A snow blower's chute stands on a toothed ring that turns on a steel deck. One part must hold the ring down, cover its teeth and support the driving pinion. Datum: ring axis on the deck's top; x left, y rearward.
- Ring: teeth to radius 82.3, from 3 to 11 mm up; a shoulder of radius 76.5 up to 13 mm; above it a neck of radius 70, with a 1.5 mm round at its foot.
- A loose slide ring, 3 mm thick and of radius 83, lies between the deck and the toothed ring.
- The chute's flange turns above 18 mm.
- Pinion: axis (-33.5, 92), tip radius 20.5, teeth up to 13 mm with a 0.3 mm chamfer round their top, a collar of radius 11 up to 13.3 mm, then a 12 mm journal up to 16.6 mm. Journal load: 190 N.
- A 5 mm cable sheath along x, 21 mm up at y 102, needs an end stop at x -41. It pushes toward -x with 180 N; its 1.5 mm cable runs on.
- M5 threads in the deck at radius 93, at 40, 140, 212 and 328 degrees.
- Snow lifts the ring with about 65 N. Ice and grit, -25 °C.
- 2,000 a year.

Three jobs in one piece suit a moulding. The pinion's bearing and the sheath's stop both need stiffness, so I use PA6 with 30% glass fibre, with walls of 3 mm.

It is a shallow drum with a blister over the pinion, and clears both sets of teeth by 0.4 mm or more. The roof reaches in to radius 70.5, over the ring's shoulder, with 0.6 mm of play above it. Its inner edge is chamfered below to clear the round at the foot of the ring's neck.

A 12.3 mm hole in the roof guides the pinion's journal: 190 N / (12 x 3 mm) gives 5 MPa. Without it, the motor's shaft would take the whole tooth force at its free end.

The sheath's stop is a 3 x 14 mm post on the blister. The push acts 4.4 mm above its root and bends it to 180 x 4.4 / 21 = 38 MPa. A slot in its top lets the cable be laid in from above. Four low lobes take the screws.

CAD program (build123d, mm):

```python
"""Ring retainer. Here the ring's axis is at x 50, y -170, and the deck's top at z 331."""

import math
from build123d import *

WALL = 3
DRAFT = 1.5
INNER_R = WALL / 2
CLEAR = {3: 3.4, 4: 4.5, 5: 5.5, 6: 6.6, 8: 9, 10: 11, 12: 13}  # clearance holes by thread
CHUTE_X = 50
CHUTE_Y = -170
FLANGE_R = 70
CHUTE_DECK = 331
RING_MODULE = 2.5
RING_TEETH = 64
PINION_TEETH = 14
GEAR_W = 10
RING_SHIFT = -0.1
PINION_SHIFT = 0.3
PINION_ANGLE, RETAINER_R, RETAINER_BOLT_R, RETAINER_BOLTS = 110, 86.5, 93, (40, 140, 212, 328)
DRUM_AT, DRUM_R, SHEATH_Z = (-27, -78), 10, 352
SHEATH_Y = DRUM_AT[1] + DRUM_R


def polar(r, degrees, u=0, v=0):
    return u + r * math.cos(math.radians(degrees)), v + r * math.sin(math.radians(degrees))


def neighbours(corners):
    """Each corner with its radius and the unit ways to the corner before and after it."""
    points = [Vector(c[0], c[1]) for c in corners]
    for k, (corner, p) in enumerate(zip(corners, points)):
        yield p, corner[2] if len(corner) > 2 else 0, (points[k - 1] - p).normalized(), (points[(k + 1) % len(points)] - p).normalized()


def outline(corners, plane=Plane.XY):
    """A face through corners (u, v) or (u, v, radius)."""
    ends, edges = [], []
    for p, r, back, on in neighbours(corners):
        half = math.radians(back.get_angle(on)) / 2
        ends.append((p + back * (r / math.tan(half)), p + on * (r / math.tan(half))))
        if r:
            edges.append(Edge.make_three_point_arc(ends[-1][0], p + (back + on).normalized() * (r / math.sin(half) - r), ends[-1][1]))
        edges.append(len(ends))
    edges = [Edge.make_line(ends[e - 1][1], ends[e % len(ends)][0]) if isinstance(e, int) else e for e in edges]
    return plane.location * Face(Wire(edges))


def inset(corners, d):
    """The corners of the outline that runs d further in."""
    turn = math.copysign(1, sum(a[0] * b[1] - a[1] * b[0] for a, b in zip(corners, corners[1:] + corners[:1])))
    moved = []
    for p, r, back, on in neighbours(corners):
        convex = math.copysign(1, on.cross(back).Z * turn)
        q = p + (back + on).normalized() * (convex * d / math.sin(math.radians(back.get_angle(on)) / 2))
        moved.append((q.X, q.Y, max(r - convex * d, 0.5) if r else 0))
    return moved


def oblong(u0, v0, u1, v1, r=0):
    return [(u0, v0, r), (u1, v0, r), (u1, v1, r), (u0, v1, r)]


def stack(corners, levels, plane=Plane.XY):
    """A solid through one outline, set in by d at each level (height, d)."""
    return Solid.make_loft([outline(inset(corners, d), plane.offset(h)).outer_wire() for h, d in levels], ruled=True)


def prism(corners, h0, h1, d=0, draft=DRAFT, plane=Plane.XY):
    """An outline, set in by d at h0, that narrows by its draft toward h1."""
    return stack(corners, [(h0, d), (h1, d + abs(h1 - h0) * math.tan(math.radians(draft)))], plane)


def peg(at, d, h0, h1, draft=0.0, plane=Plane.XY):
    """A round solid, d across at h0, that widens by its draft toward h1."""
    start = Plane(plane.from_local_coords((at[0], at[1], h0)), x_dir=plane.x_dir, z_dir=plane.z_dir * math.copysign(1, h1 - h0))
    if not draft:
        return Solid.make_cylinder(d / 2, abs(h1 - h0), start)
    return Solid.make_cone(d / 2, d / 2 + abs(h1 - h0) * math.tan(math.radians(draft)), abs(h1 - h0), start)


def holes(points, d, h0, h1, plane=Plane.XY):
    return [peg(at, d, h0, h1, 0, plane) for at in points]


def circle_of(r, angles, u=0, v=0):
    return [polar(r, a, u, v) for a in angles]


PINION_AT = polar(RING_MODULE * ((RING_TEETH + PINION_TEETH) / 2 + RING_SHIFT + PINION_SHIFT), PINION_ANGLE, CHUTE_X, CHUTE_Y)


def retainer_plan(h0, h1, grow=0.0, lobes=True, draft=-DRAFT, r=0):
    """Outside of the ring's retainer: a drum with a blister over the pinion and four screw lobes; r rounds its top."""
    parts = [peg((CHUTE_X, CHUTE_Y), 2 * (RETAINER_R + grow), h0, h1, draft), peg(PINION_AT, 2 * (24.5 + grow), h0, h1, draft)]
    parts = [part.fillet(r, part.edges().sort_by(Axis.Z)[-1:]) if r else part for part in parts]
    parts += [peg(polar(RETAINER_BOLT_R, a, CHUTE_X, CHUTE_Y), 2 * (8 + grow), h0, h1, draft) for a in RETAINER_BOLTS if lobes]
    return parts[0].fuse(*parts[1:])


RING_Z = CHUTE_DECK + 3  # on the slide ring
RETAINER_TOP = RING_Z + GEAR_W + 0.6 + WALL
PINION_JOURNAL = 12


def retainer_skin(wall=0):
    return retainer_plan(CHUTE_DECK - wall, RETAINER_TOP - wall, -wall, lobes=False, r=INNER_R * wall / WALL)


lobes = circle_of(RETAINER_BOLT_R, RETAINER_BOLTS, CHUTE_X, CHUTE_Y)
with BuildPart() as retainer:
    add(retainer_skin())
    add([peg(at, 16, CHUTE_DECK, CHUTE_DECK + 4, -DRAFT) for at in lobes])
    add(prism(oblong(6, SHEATH_Y - 7, 9, SHEATH_Y + 7), RETAINER_TOP - 1, SHEATH_Z + 5, draft=1))  # stop of the cable's sheath
    add(prism(oblong(0, SHEATH_Y - 1.2, 12, SHEATH_Y + 1.2), SHEATH_Z - 1.5, SHEATH_Z + 6, draft=-1), mode=Mode.SUBTRACT)
    add(retainer_skin(WALL), mode=Mode.SUBTRACT)
    add([peg((CHUTE_X, CHUTE_Y), 2 * FLANGE_R + 1, RETAINER_TOP - WALL - 0.1, RETAINER_TOP + 0.1, 1), *holes(lobes, CLEAR[5], CHUTE_DECK, CHUTE_DECK + 5)], mode=Mode.SUBTRACT)
    add(peg((CHUTE_X, CHUTE_Y), 2 * FLANGE_R + 1, RETAINER_TOP - WALL + 1, RETAINER_TOP - WALL - 0.1, 45), mode=Mode.SUBTRACT)  # clears the round at the foot of the ring's neck
    add(peg(PINION_AT, PINION_JOURNAL + 0.3, RETAINER_TOP - WALL, RETAINER_TOP), mode=Mode.SUBTRACT)

result = retainer.part
```
